This part carries the tail motor of a small three-rotor aircraft and swings 40° each way about a fore-and-aft axis. The motor stands 12 mm above that axis, centred over the hinge, on four M3 screws in a cross of 16 and 19 mm, with an 8 mm opening for its shaft clip. A fixed knuckle, 19.4 mm long over its bush flanges, sits centrally under the motor and turns on a 3 mm pin, 30 mm long. A servo in line drives from the front: its horn lies 16.5 to 18 mm ahead of the motor's axis, has a 3.6 mm hub radius and an arm 4.4 mm wide that points up 11 mm, with a 1.5 mm hole at 8.2 mm. The head of the horn's screw, 3.6 mm across, stands 1 mm out of it towards the hinge pin. Stall torque is 0.22 N m and thrust 9.5 N; no end load may reach the servo. The motor runs hot. Yearly need: 100.

Two cheeks, 20 mm apart inside, hang from a 3 mm motor plate and straddle the knuckle. The front one is 8 mm thick because it also holds the servo's horn; the rear one is 6 mm.

The horn sits in a pocket with 0.15 mm of room round it and 0.6 mm to spare in depth. The hinge's end play is only 0.3 mm a side, so the bush flanges meet before the horn reaches the pocket's floor. A 1.5 mm drive pin through the horn removes the side play. At stall it carries up to 0.22 / 0.0082 = 27 N, and the pocket's walls back it up if it gives.

A screw and washer over the pin's rear end keep it in. Forwards only the head of the horn's screw stops it, and a stock 30 mm pin may measure 30.5 mm. With a 5 mm rear cheek and the end play used up, the room between washer and head would be 15 + 15.5 - 0.3 = 30.2 mm, and the longest pin would push on the servo. The rear cheek is therefore 6 mm thick: the room is 16 + 15.5 - 0.3 = 31.2 mm, which leaves 0.7 mm. The shortest pin, 29.5 mm, still reaches 29.5 - 16 - 10 = 3.5 mm into the front cheek when it lies against the washer. Brass limiters in 4.5 mm holes take the motor screws' clamp. ASA stands the heat, and the part is printed solid on its flat motor face, then both cheeks are reamed in line.

The model, in OpenSCAD:

```openscad
// Cradle.

$fn = 96;

LIMITER_HOLE = 4.5;
LEAD_IN = 0.4;  // chamfer on seats and bores
PAD_RELIEF = 8;
MOTOR_CROSS = [16, 19];
MOTOR_HOLES = [for (k = [0:3]) MOTOR_CROSS[k % 2] / 2 * [cos(45 + 90 * k), sin(45 + 90 * k)]];
CRADLE_TOP = 12;
CRADLE_T = 3;
CRADLE_R = 14;
CHEEK_R = 5.5;
CHEEK_IN = 10;
CHEEK_FRONT = -18;
CHEEK_REAR = 16;  // the rear face keeps the longest hinge pin, 30.5, off the horn's screw
PIN_HOLE = 3.03;
KEEPER_Z = 3.7;
POST_PILOT = 1.6;
HORN_PLAY = 0.15;
HORN_FLOAT = 0.6;  // the horn floats along its pocket, so that the bushes' flanges take all end load
DRIVE_PIN_L = 6;
DRIVE_PIN_HOLE = 1.45;
HORN_T = 1.5;
HORN_R = 3.6;
HORN_W = 4.4;
HORN_HOLE = 8.2;
eps = 0.01;


// Chamfers the mouth of a hole that runs up from the origin.
module lead_in(d) {
    translate([0, 0, -eps])
        cylinder(r1 = d / 2 + LEAD_IN + eps, r2 = d / 2 - LEAD_IN, h = 2 * LEAD_IN + eps);
}

// The horn's hub and arm, open to the top of the cradle.
module horn_outline(more) {
    circle(HORN_R + more);
    translate([-HORN_W / 2 - more, 0])
        square([HORN_W + 2 * more, CRADLE_TOP + eps]);
}

module plate() {
    translate([0, 0, CRADLE_TOP - CRADLE_T])
        linear_extrude(CRADLE_T) {
            circle(CRADLE_R);
            translate([-8, CHEEK_FRONT])
                square([16, CHEEK_REAR - CHEEK_FRONT]);
        }
}

module cheek(start, end) {
    under = CRADLE_TOP - CRADLE_T;
    translate([0, end, 0])
        rotate([90, 0, 0])
            linear_extrude(end - start) {
                circle(CHEEK_R);
                // runs on into the plate
                polygon([
                    [-CHEEK_R, 0], [CHEEK_R, 0],
                    [8, under], [8, under + 1],
                    [-8, under + 1], [-8, under]
                ]);
            }
}

module horn_pocket(more, deep) {
    translate([0, CHEEK_FRONT + deep, 0])
        rotate([90, 0, 0])
            linear_extrude(deep + eps)
                horn_outline(more);
}

difference() {
    union() {
        plate();
        cheek(CHEEK_FRONT, -CHEEK_IN);
        cheek(CHEEK_IN, CHEEK_REAR);
    }

    // the servo's horn is keyed in this pocket, whose mouth is eased
    horn_pocket(HORN_PLAY, HORN_T + HORN_FLOAT);
    horn_pocket(HORN_PLAY + LEAD_IN, LEAD_IN);

    // horn screw, hinge pins and drive pin
    translate([0, CHEEK_FRONT - eps, 0])
        rotate([-90, 0, 0]) {
            cylinder(r = 2.2, h = HORN_T + HORN_FLOAT + 1.2 + eps);
            cylinder(d = PIN_HOLE, h = CHEEK_REAR - CHEEK_FRONT + 2 * eps);
        }
    translate([0, CHEEK_FRONT - eps, HORN_HOLE])
        rotate([-90, 0, 0])
            cylinder(d = DRIVE_PIN_HOLE, h = DRIVE_PIN_L + eps);
    for (y = [CHEEK_REAR, -CHEEK_IN])
        translate([0, y, 0])
            rotate([90, 0, 0])
                lead_in(PIN_HOLE);

    // keeper's screw
    translate([0, CHEEK_REAR + eps, KEEPER_Z])
        rotate([90, 0, 0])
            cylinder(d = POST_PILOT, h = CHEEK_REAR - CHEEK_IN + 2 * eps);

    // motor pad
    translate([0, 0, CRADLE_TOP])
        rotate([0, 0, 90]) {
            translate([0, 0, -CRADLE_T - eps])
                cylinder(d = PAD_RELIEF, h = CRADLE_T + 2 * eps);
            for (p = MOTOR_HOLES)
                translate(p) {
                    translate([0, 0, -CRADLE_T - eps])
                        cylinder(d = LIMITER_HOLE, h = CRADLE_T + 2 * eps);
                    rotate([180, 0, 0])
                        lead_in(LIMITER_HOLE);
                }
        }
}
```
